- Turns a gear motor's rotation into a 25 mm stroke and also drives a rotary valve.
- Datum: the motor plate's face, on the shaft's axis.
- Shaft: 12 mm, ends at 22 mm, with a 4 × 4 × 16 key whose top is 7.5 mm from the axis. The crank must not creep along it.
- A yoke fills the space from 25 to 39 mm. In its window runs a ball bearing, 8 × 19 × 6 mm, centred at 32 mm; the crank carries it.
- The valve's back face is at 40 mm, with a slot 6.2 mm wide and 6 deep at the crank radius.
- Room round the shaft: radius 32, but only 20 in the first 4 mm, where screw heads stand.
- Motor torque 6 N m, of which the valve takes up to 1.1. The yoke resists with up to 270 N. At 72 rpm for 12,000 hours that is 52 million turns.
- Dry helium; 400 a year.

Half the stroke gives a throw of 12.5 mm. At 6 N m the roller then pushes with 480 N at mid-stroke. Nearer the ends the same torque could push harder, but in normal running the yoke resists with at most 270 N, so 480 N is a safe load to reckon with. The valve pushes back on the pin's tip with up to 88 N.

Hub and pin are one piece of alloy steel 42CrMo4, so no joint can work loose in 52 million turns. The hub is turned on centre, then the pin in eccentric jaws. The hub is 36 mm across, just enough to hold the pin's 10.5 mm root, and 22 long, which leaves 2 mm to the motor plate and 1 to the yoke.

The pin steps down from 10.5 mm to an 8 mm ground seat for the bearing, with a clip groove, then to a 6 mm tip that reaches 4 mm into the valve's slot. Bending is worst where the 8 mm seat begins: (480 × 3 + 88 × 13) / 50 = 52 MPa, low for this steel.

The keyway is broached opposite the pin. An M5 set screw through the hub bears on the key and stops creep.

The model, in CadQuery:

```python
"""Crank.

The origin is on the shaft's axis, in the hub's face at the pin, 24 mm from the motor plate; z points to the valve.
CRANK_X and SET_SCREW_X count from the yoke's middle, 32 mm from the motor plate.
"""

import cadquery as cq

THROW = 12.5
TIGHT = 0.006
CRANK_X = -8
CRANK_D = 36
CRANK_L = 22
SHAFT_D = 12
SET_SCREW_X = -20
ROLLER_BORE = 8
ROLLER_SEAT = (5, 13.5)
KEYWAY_W = 4.04
KEYWAY_TO = 7.8

crank_pin = (
    cq.Workplane("XY", origin=(THROW, 0, 0))
    .circle(10.5 / 2)
    .extrude(ROLLER_SEAT[0])
    .faces(">Z")
    .workplane()
    .circle((ROLLER_BORE + TIGHT) / 2)
    .extrude(11 - ROLLER_SEAT[0])
    .faces(">Z")
    .workplane()
    .circle(6 / 2)
    .extrude(0.8)  # DIN 6799
    .faces(">Z")
    .workplane()
    .circle((ROLLER_BORE + TIGHT) / 2)
    .extrude(ROLLER_SEAT[1] - 11.8)
    .faces(">Z")
    .workplane()
    .circle(6 / 2)
    .extrude(20 - ROLLER_SEAT[1])  # drives the valve rotor
    .faces(">Z")
    .edges()
    .chamfer(0.5)
)

keyway = (
    cq.Workplane("XY")
    .center(-KEYWAY_TO / 2, 0)
    .rect(KEYWAY_TO, KEYWAY_W)
    .extrude(-CRANK_L)
)

crank_hole = (
    cq.Workplane("YZ", origin=(-CRANK_D / 2, 0, SET_SCREW_X - CRANK_X))
    .circle(5 / 2)
    .extrude(13)
)

result = (
    cq.Workplane("XY")
    .circle(CRANK_D / 2)
    .circle(SHAFT_D / 2)
    .extrude(-CRANK_L)
    .cut(keyway)
    .union(crank_pin)
    .cut(crank_hole)
)
```
